A bladed vacuum rotor turns between fixed discs. This ring sets the distance from one disc to the next.

- The discs' facing sides stand 11.4 mm apart. Seven discs leave six such gaps; a seventh ring fills the same height between the top disc and the flat face of the inlet flange. The errors of all seven rings add up. The lowest disc, 0.61 mm thick, lies on the pump's base, whose edge is stepped in to 229.8 mm for 2 mm.
- Each disc is two loose halves, 229.6 mm across when closed. Rims are 0.61, 6 or 10 mm thick. The halves go in from the sides; the ring is then lowered over the rotor and must keep them closed.
- A barrel with a 236 mm bore slides over the finished stack.
- Rotor tips are 204 mm across at 36,000 rpm. Keep at least 1.2 mm away.
- The stack is clamped with 30 kN.
- In a burst, the ring is the first thing fragments hit.
- Vacuum, process gas, 80 °C.
- 2,800 a year, one design for all places.

Seven errors add up along the stack, so what matters is parallel faces at a true 11.4 mm. I turn the ring from 6061-T6 tube. The metal stays bare and is washed for vacuum.

The bore is 207 mm, 1.5 mm from the blade tips. The outside is 235.6 mm, which slides in the barrel with 0.2 mm on the radius. That leaves 14.3 mm of metal in the way of fragments.

A lip of 230 mm inside diameter hangs 2 mm below the lower face. It closes round the disc halves and holds them together. With a 0.61 mm disc the lip reaches past the rim, so the ring's upper edge is stepped in to 229.8 mm for 2 mm. The next lip drops over this step with 0.6 mm to spare below, and the clamping force still goes through the disc.

On a face of about 7,400 mm², 30 kN give 4 MPa.

The model, in build123d:

```python
"""Spacer ring."""

from build123d import *

PITCH = {3: 0.5, 4: 0.7, 5: 0.8, 6: 1, 8: 1.25}
CLEAR = {3: 3.4, 4: 4.5, 5: 5.5, 6: 6.6, 8: 9}
G14, G38, PIPE_PITCH = 13.16, 16.66, 1.337  # G1/4 and G3/8, ISO 228
CORE = {3: 2.5, 4: 3.3, 5: 4.2, 6: 5, 8: 6.8, G14: 11.8, G38: 15.081}
BREAK = 0.3
BORE_R = 118
THROAT_R = 103.5
SPACER_H, LIP_R, LIP_H = 11.4, 115, 2
SPACER_PROFILE = (
    [(BORE_R - 0.2, -LIP_H), (BORE_R - 0.2, SPACER_H - LIP_H), (LIP_R - 0.1, SPACER_H - LIP_H), (LIP_R - 0.1, SPACER_H)],
    [(LIP_R, -LIP_H), (LIP_R, 0), (THROAT_R, 0), (THROAT_R, SPACER_H)])
DOWN = (Align.CENTER, Align.CENTER, Align.MAX)


def section(outside, inside):
    return Face(Wire.make_polygon([(r, 0, z) for r, z in outside + inside[::-1]]))


def drill(*patterns):
    for face, points, d, depth, kind in patterns:
        with Locations(face), Locations(*points):
            if kind == "sunk":
                CounterSinkHole(CLEAR[d] / 2, 1.12 * d, depth, 90)
            else:
                Cylinder(d / 2, depth, align=DOWN, mode=Mode.SUBTRACT)
            if kind == "pointed":
                with Locations((0, 0, -depth)):
                    Cone(0, d / 2, 0.3 * d, align=DOWN, mode=Mode.SUBTRACT)
            if kind == "tapped":
                Cylinder(CORE[d] / 2, depth + 3 * PITCH.get(d, PIPE_PITCH), align=DOWN, mode=Mode.SUBTRACT)


def eased(outside, inside):
    """The profile with its square outside corners broken."""
    loop, corners = outside + inside[::-1], []
    for before, here, after in zip(loop[-1:] + loop, loop, loop[1:] + loop):
        a, b = Vector(here) - Vector(before), Vector(after) - Vector(here)
        square = here[0] and min(a.length, b.length) > 3 * BREAK and a.normalized().cross(b.normalized()).Z > 0.99
        corners.append([(round(p.X, 4), round(p.Y, 4)) for p in (Vector(here) - a.normalized() * BREAK, Vector(here) + b.normalized() * BREAK)]
                       if square else [here])
    return sum(corners[:len(outside)], []), sum(corners[len(outside):], [])[::-1]


def turned(profile, *holes):
    with BuildPart() as piece:
        revolve(section(*eased(*profile)), Axis.Z)
        drill(*holes)
    return piece.part


result = turned(SPACER_PROFILE)
```
